An FPV drone's camera hangs between two of these, one on each side. Datum: the camera's tilt axis on the craft's centre line, x forward, y left, in mm.

- Camera: 19 wide, so its side is at y = 9.5, with an M2 thread on the tilt axis. Its lens reaches 22 ahead of that axis. It weighs 9 g.
- The pilot sets the tilt by hand, and it must stay put in flight without a locking lever. Some cameras need to sit 6 higher or lower.
- Support: a round post, 6 across and 30 long, at (8, 15.5), between two flat plates at z = ±15. The post is already threaded at both ends, and no further screw is available.
- The nose of the craft hits things first.
- One design must serve left and right. Any mould may have two side slides at most.
- 24,000 a year.

Friction has to hold the tilt, so I want a material that keeps pressing: TPU. The camera's screw squeezes a 3 mm web against its side, and the web's spring keeps up the grip. Two spare holes, 6 mm above and below the pivot, suit other cameras.

The rest is a block, 30 mm high, that fills the space between the plates, so it can't slide along the post or tip. The bore is 6.2 mm at its middle and widens to both ends, because two side pins meet there. Three ribs narrow it to 5.7 mm and are crushed by 0.15 mm each as the post goes in, which takes up the play without a screw.

The nose reaches 20 mm ahead of the tilt axis. The lens stands up to 2.3 mm further out, so the nose takes glancing knocks but not every head-on one. A pocket 6.5 mm deep cores it out from the camera's side. The part is symmetrical about z = 0. Turned over, it is the other side's, and one mould makes both.

The part in build123d (millimetres):

```python
"""Cheek. The left one; turned over, it is the right one. Origin on the tilt axis, on the craft's centre line."""

import math
from build123d import *

LONG_POST, POST_D = 30, 6
FRONT_X = 92
END_Y = 15.5
CAMERA_X = 84
CAMERA_W = 19
CHEEK_Y, CHEEK_BACK, CHEEK_SHOULDER, CHEEK_NOSE, NOSE_H = 20, 87.5, 98, 104, 5
WEB_T, WEB_BACK, WEB_H = 3, 77, 14
PIVOT_HOLE_D = 2.3
SPARE_PIVOT_Z = 6  # holes for a higher or lower camera
CHEEK_DRAFT, CHEEK_POCKET_H, CHEEK_POCKET = 1, 6.5, [(101.8, 2, 1), (97, 12, 1)]  # the pocket cores the nose out from inside
POST_BORE, POST_WINDOW_W, POST_WINDOW_H, CORE_DRAFT = 6.2, 4.5, 21, 0.6  # the bore widens from its middle to both ends
RIBS, RIB_BORE, RIB_R, RIB_LEAD = 3, 5.7, 0.8, 2  # crush ribs grip each standoff
UP = (Align.CENTER, Align.CENTER, Align.MIN)


def both_sides(half):
    """A whole outline from its half on +y."""
    return [*half, *((x, -y, *r) for x, y, *r in reversed(half) if y)]


def outline(corners):
    """A face through corners (x, y) or (x, y, radius)."""
    face = Face(Wire.make_polygon([c[:2] for c in corners]))
    for x, y, *radius in corners:
        if radius and radius[0]:
            face = face.fillet_2d(radius[0], [face.vertices().sort_by_distance((x, y, 0))[0]])
    return face if face.normal_at().Z > 0 else -face


def section_xz(points):
    """A half section (radius, z), ready to revolve."""
    return Plane.XZ * outline(points)


def post_bore(side):
    """The room for a standoff, from z = 0: a loose bore with tapered crush ribs, one of them opposite the window on that side."""
    mouth = POST_BORE / 2 + LONG_POST / 2 * math.tan(math.radians(CORE_DRAFT))
    with BuildPart() as rib:
        revolve(section_xz([(0, 0), (RIB_R / 4, 0), (RIB_R, RIB_LEAD), (RIB_R, LONG_POST - RIB_LEAD), (RIB_R / 4, LONG_POST), (0, LONG_POST)]))
    with BuildPart() as bore:
        revolve(section_xz([(0, 0), (mouth, 0), (POST_BORE / 2, LONG_POST / 2), (mouth, LONG_POST), (0, LONG_POST)]))
        with PolarLocations(RIB_BORE / 2 + RIB_R, RIBS, -90 * side):
            add(rib.part, mode=Mode.SUBTRACT)
    return bore.part


def post_window(side):
    """The slot that bares a standoff on that side, about the standoff's middle."""
    with BuildPart() as window:
        with BuildSketch(Plane(origin=(0, 0, 0), x_dir=(0, 0, 1), z_dir=(0, side, 0))):
            SlotOverall(POST_WINDOW_H, POST_WINDOW_W)
        extrude(amount=POST_D, taper=-CHEEK_DRAFT)
    return window.part


CHEEK_FACE = Plane((-CAMERA_X, CAMERA_W / 2, 0), x_dir=(1, 0, 0), z_dir=(0, 1, 0))  # against the camera; x as in the craft
CHEEK_POST = Pos(FRONT_X - CAMERA_X, END_Y, 0)


def cheek_cores():
    """The pocket in the nose, and the three pivot holes."""
    with BuildPart() as cores:
        extrude(CHEEK_FACE * outline(both_sides(CHEEK_POCKET)), amount=CHEEK_POCKET_H, taper=CHEEK_DRAFT)
        with Locations(CHEEK_FACE):
            with Locations(*((CAMERA_X, z) for z in (-SPARE_PIVOT_Z, 0, SPARE_PIVOT_Z))):
                Cylinder(PIVOT_HOLE_D / 2, WEB_T, align=UP)
    return cores.part


h, inner, web = LONG_POST / 2, CAMERA_W / 2, CAMERA_W / 2 + WEB_T
lean = (CHEEK_Y - web) * math.tan(math.radians(CHEEK_DRAFT))
side = [(CHEEK_NOSE, NOSE_H / 2, 2), (CHEEK_SHOULDER, h, 2), (CHEEK_BACK, h), (WEB_BACK, WEB_H / 2, 3)]
plan = [(WEB_BACK, 0), (CHEEK_NOSE, 0), (CHEEK_NOSE, CHEEK_Y - 2.5), (FRONT_X + 3, CHEEK_Y, 6), (CHEEK_BACK + lean, CHEEK_Y, 3), (CHEEK_BACK, web, 0.5), (WEB_BACK, web)]
with BuildPart() as cheek:
    extrude(CHEEK_FACE * outline(both_sides(side)), amount=CHEEK_Y - inner + 1, taper=CHEEK_DRAFT)
    extrude(Pos(-CAMERA_X, 0, 0) * outline(plan), amount=LONG_POST, both=True, mode=Mode.INTERSECT)
    add([CHEEK_POST * Pos(0, 0, -h) * post_bore(1), CHEEK_POST * post_window(1), cheek_cores()], mode=Mode.SUBTRACT)

result = cheek.part
```
